- Holds two limit switches on the leg of a glass lifter, and is also the last hard stop of its tilting head.
- Datum: the middle of the leg's flat inner face. The leg is steel tube, 75 mm front to back, with corners of 7 mm radius, so the flat is 61 mm wide.
- Switches: M12 x 1 barrels, upright, each with two nuts 18 mm across flats. Their axes are 21 mm from the leg's face, 15 mm in front of and behind the datum.
- Each switch must be adjustable by 3 mm forwards and backwards.
- Stop: a steel horn, 12 mm wide and centred 21 mm from the leg, lands on a face 36 mm in front of the datum.
- If a switch fails, the stalled drive presses the horn on with about 21 kN.
- Needed: 60 a year, painted with the frame.

The switches alone would need only thin sheet. The 21 kN stop decides the plate: 12 mm of S355, laser-cut and welded to the leg by its 72 mm edge, of which 61 mm lies on the flat. Its front edge is the stop face, so no separate block is needed.

The force acts 21 mm from the leg. That bends the plate in its own plane, where it is deep. Counting only the 61 mm on the flat: 21,000 x 21 / 7,442 = 59 MPa.

Each switch sits in a slot 12.5 mm wide, which gives the 3 mm of setting each way. The horn lands right over one slot, so I leave 11.75 mm of metal in front of it. Taken as a 12.5 mm beam, that strip sees about 120 MPa. The plate runs 15 mm past the switches' axes, and its two free corners are rounded to 5 mm.

The part in CadQuery (millimetres):

```python
"""Switch bracket. The origin lies between the two limit switches."""

import cadquery as cq

TUBE_W = 50
LEG_X = 112
FORK_IN = LEG_X - TUBE_W / 2
SENSOR_X = 66
SENSOR_Y = 15
SENSOR_THREAD = (12, 1)
SENSOR_SET = 3
BRACKET_T = 12
BRACKET_W = 72
BRACKET_L = 36

slot_w = SENSOR_THREAD[0] + 0.5

slots = (
    cq.Workplane("XY")
    .pushPoints([(0, -SENSOR_Y), (0, SENSOR_Y)])
    .slot2D(2 * SENSOR_SET + slot_w, slot_w, 90)
    .extrude(BRACKET_T)
)

result = (
    cq.Workplane("XY", origin=(FORK_IN - SENSOR_X - BRACKET_L, 0, 0))
    .box(BRACKET_L, BRACKET_W, BRACKET_T, centered=(False, True, False))
    .edges("|Z and <X")
    .fillet(5)
    .cut(slots)
)
```
